At each front corner of a sheet-metal box on a site machine, an open seam must be covered against splashes. The side sheet's front edge is flush with the front sheet's face, and its outer face stands 1.2 mm beyond the front sheet's end. Taking that front face as datum, the side sheet has pilot holes for 4.2 mm tapping screws 9 mm back, 71 mm apart in height. Frame rails run forward above and below the front sheet, with 158 mm clear between them, and the pair of pilot holes is centred in that height. Nothing loads the part beyond knocks. The yearly quantity is 600.

The seam lies on an outside corner, so an angle that laps both sheets covers it. Standard 25 × 25 × 2 mm angle in 6063-T6 needs only sawing and drilling. Its front leg reaches about 22 mm in from the end of the front sheet, a long way for water to creep.

The rails limit the length, because the front leg would run into them. At 156 mm there is 1 mm at each end. The strip leaves the seam bare there, so both gaps must be filled with sealant.

Two 4.5 mm holes go in the side leg only, 71 mm apart and 11 mm from the heel: the pilot holes' 9 mm plus the front leg's 2 mm. The front sheet needs no holes, and the screws draw the side leg flat. The strip is bedded in sealant.

Bare aluminium needs no paint here.

CAD program (build123d, mm):

```python
"""Corner strip. Aluminium angle with its heel on the z axis; the side leg runs along x."""

from build123d import *

UP = (0, 0, 1)
REAR = (1, 0, 0)
NEAR = (0, -1, 0)
FAR = (0, 1, 0)
SIDES = (-1, 1)  # lower, upper hole
HANGING = (Align.CENTER, Align.CENTER, Align.MAX)
CLEAR = {3: 3.4, 4: 4.5, 6: 6.6, 8: 9, 12: 13}  # clearance holes
BOX_X = 195
STRIP_LEG, STRIP_T, STRIP_L, STRIP_SCREW_X, STRIP_SCREWS = 25, 2, 156, 204, 71


def at(x, y, z, way=UP, across=None):
    """Puts a piece's origin at x, y, z, its z along way and its x along across."""
    return Plane((x, y, z), x_dir=across or (REAR if abs(way[0]) < 0.5 else FAR), z_dir=way).location


def drill(d, depth, *places):
    """Holes that go in from each place, against its z."""
    with Locations(*places):
        Cylinder(d / 2, depth, align=HANGING, mode=Mode.SUBTRACT)


STRIP_HOLE_X = STRIP_SCREW_X - BOX_X + STRIP_T

with BuildPart() as strip:
    Box(STRIP_LEG, STRIP_LEG, STRIP_L, align=(Align.MIN, Align.MIN, Align.CENTER))
    with Locations((STRIP_T, STRIP_T, 0)):
        Box(STRIP_LEG, STRIP_LEG, STRIP_L, align=(Align.MIN, Align.MIN, Align.CENTER), mode=Mode.SUBTRACT)
    drill(CLEAR[4], STRIP_T, *[at(STRIP_HOLE_X, 0, s * STRIP_SCREWS / 2, NEAR) for s in SIDES])

result = strip.part
```
